An optical encoder on the back of a servo motor needs a support for its circuit board and its LED. Datum: the motor bracket's flat face, z = 0; angles from +x.

- Two 2 mm dowels on a 29 mm circle at 160° and 340°. M2 threads in the bracket on the same circle at 75°, 180° and 320°.
- Board underside at z = 14.5.
- LED: 4 mm body, 5 mm high with its lens, shining along the axis, 10 mm off it at 45°. Two wires leave outward.
- Code disc, 23 mm across, turning at z = 10.5. Its hub is 11 mm across from z = 3 and 15 mm from z = 9.2.
- An earth lug, 8 mm wide, and its wire lie on the bracket, 13.75 mm off the axis, from 214° to 292°.
- Free room inside the cover: 34.5 mm across.
- The bracket reaches about 120 °C. 6,000 a year.

Sitting on metal at 120 °C, the frame must keep its height and place, so it is glass-filled PPS. Moulding gives floor, posts and LED holder in one piece.

The floor is 33 mm across and 1.5 mm thick. Two 2.1 mm holes fit the dowels, a 12 mm bore leaves the middle open for the motor's shaft, and an 8.6 mm wide cut-out leaves the earth lug on bare metal.

Three hollow posts, 14.5 mm high, set the board's level. Long screws pass through them into the bracket, so the plastic needs no threads. Posts and holes taper by 0.5° to leave the mould, and the wall stays close to 1 mm all the way.

The LED stands in a 6 mm tower on a seat at z = 4. Its lens then ends at z = 9, 1.5 mm under the disc. A 2.4 mm slot in the tower lets the wires out.

The part in FreeCAD (millimetres):

```python
"""Encoder frame."""

from math import cos, radians, sin, tan

import FreeCAD as App
import Part
from FreeCAD import Vector

EDGE = 0.3  # gap on each side of the earth lug
MOULD_DRAFT = 0.5
DEEP_DRAFT = 1.0
CLEAR = {2: 2.3, 2.2: 2.5, 2.5: 2.9, 3: 3.4, 4: 4.5}  # clearance holes, by screw
PEG_PLAY = 0.05
KIDNEY_CIRCLE = 27.5
EARTH_ANGLE = 292
EARTH_SLOT_ARC = (204, 232)
LUG_D = 8
BOND = 0.05
TRACK_R = 10
TRACK_ANGLE = 45
POST_CIRCLE, POST_ANGLES, POST_D, POST_H = 29, (75, 180, 320), 4.5, 14.5
BOARD_DOWEL_D = 2
BOARD_DOWEL_ANGLE = 160
FLOOR_D, FLOOR_T, FLOOR_BORE = 33, 1.5, 12
TOWER_D = 6.6
TOWER_H = 6
LED_D = 4
LED_Z = 4
LED_SLOT_W = 2.4
BOARD_SCREW = 2

ORIGIN = Vector(0, 0, 0)
Z_AXIS = Vector(0, 0, 1)


def polar(radius, angle):
    return Vector(radius * cos(radians(angle)), radius * sin(radians(angle)), 0)


def ring_of(circle, count, start=0):
    return [polar(circle / 2, start + 360 * k / count) for k in range(count)]


def lean(length, draft=MOULD_DRAFT):
    return length * tan(radians(draft))


POST_HOLES = [polar(POST_CIRCLE / 2, angle) for angle in POST_ANGLES]
BOARD_DOWELS = ring_of(POST_CIRCLE, 2, BOARD_DOWEL_ANGLE)


def kidneys(width, *arcs):
    """Slots on the earth lug's circle, each from one angle to another."""
    radius = KIDNEY_CIRCLE / 2
    inner, outer = radius - width / 2, radius + width / 2
    faces = []
    for start, end in arcs:
        middle = (start + end) / 2
        a, b = polar(outer, start), polar(outer, end)
        c, d = polar(inner, end), polar(inner, start)
        end_tip = polar(radius, end) + polar(width / 2, end + 90)
        start_tip = polar(radius, start) + polar(width / 2, start - 90)
        wire = Part.Wire([
            Part.Arc(a, polar(outer, middle), b).toShape(),
            Part.Arc(b, end_tip, c).toShape(),
            Part.Arc(c, polar(inner, middle), d).toShape(),
            Part.Arc(d, start_tip, a).toShape(),
        ])
        faces.append(Part.Face(wire))
    return Part.makeCompound(faces)


def straight_slot(x1, x2, width, z):
    """Outline of a slot along X, between the centres of its round ends."""
    r = width / 2
    a, b = Vector(x1, -r, z), Vector(x2, -r, z)
    c, d = Vector(x2, r, z), Vector(x1, r, z)
    return Part.Wire([
        Part.LineSegment(a, b).toShape(),
        Part.Arc(b, Vector(x2 + r, 0, z), c).toShape(),
        Part.LineSegment(c, d).toShape(),
        Part.Arc(d, Vector(x1 - r, 0, z), a).toShape(),
    ])


# The floor sits on the board's two dowels, and leaves room for the earth lug
frame = Part.makeCylinder(FLOOR_D / 2, FLOOR_T)
frame.rotate(ORIGIN, Z_AXIS, EARTH_SLOT_ARC[1])  # the seam falls in the earth slot
openings = [Part.makeCylinder(FLOOR_BORE / 2, FLOOR_T)]
for p in BOARD_DOWELS:
    openings.append(Part.makeCylinder(BOARD_DOWEL_D / 2 + PEG_PLAY, FLOOR_T, p))
earth_slot = kidneys(LUG_D + 2 * EDGE, (EARTH_SLOT_ARC[0] + 10, EARTH_ANGLE))
openings.extend(earth_slot.extrude(Vector(0, 0, FLOOR_T)).Solids)
for opening in openings:
    frame = frame.cut(opening)

posts = [Part.makeCone(POST_D / 2, POST_D / 2 - lean(POST_H), POST_H, p) for p in POST_HOLES]
frame = frame.multiFuse(posts).removeSplitter()
for p in POST_HOLES:
    frame = frame.cut(
        Part.makeCone(CLEAR[BOARD_SCREW] / 2 + lean(POST_H), CLEAR[BOARD_SCREW] / 2, POST_H, p)
    )

# The LED sits in a tower under the code track; its wires leave by the slot
# All three are drawn along X, then turned to the track's angle
tower = Part.makeCone(
    TOWER_D / 2, TOWER_D / 2 - lean(TOWER_H, DEEP_DRAFT), TOWER_H, Vector(TRACK_R, 0, 0)
)
led = Part.makeCylinder((LED_D + BOND) / 2, TOWER_H, Vector(TRACK_R, 0, LED_Z))
slot_start = TRACK_R - 0.2
slot_end = 2 * (TRACK_R + TOWER_D / 2) - slot_start
led_slot = Part.makeLoft(
    [
        straight_slot(slot_start, slot_end, LED_SLOT_W, FLOOR_T),
        straight_slot(
            slot_start, slot_end, LED_SLOT_W + 2 * lean(TOWER_H, DEEP_DRAFT), FLOOR_T + TOWER_H
        ),
    ],
    True,
    True,
)
for shape in (tower, led, led_slot):
    shape.rotate(ORIGIN, Z_AXIS, TRACK_ANGLE)

frame = frame.fuse(tower).removeSplitter()
frame = frame.cut(led).cut(led_slot)

result = frame.removeSplitter()
Part.show(result)
```
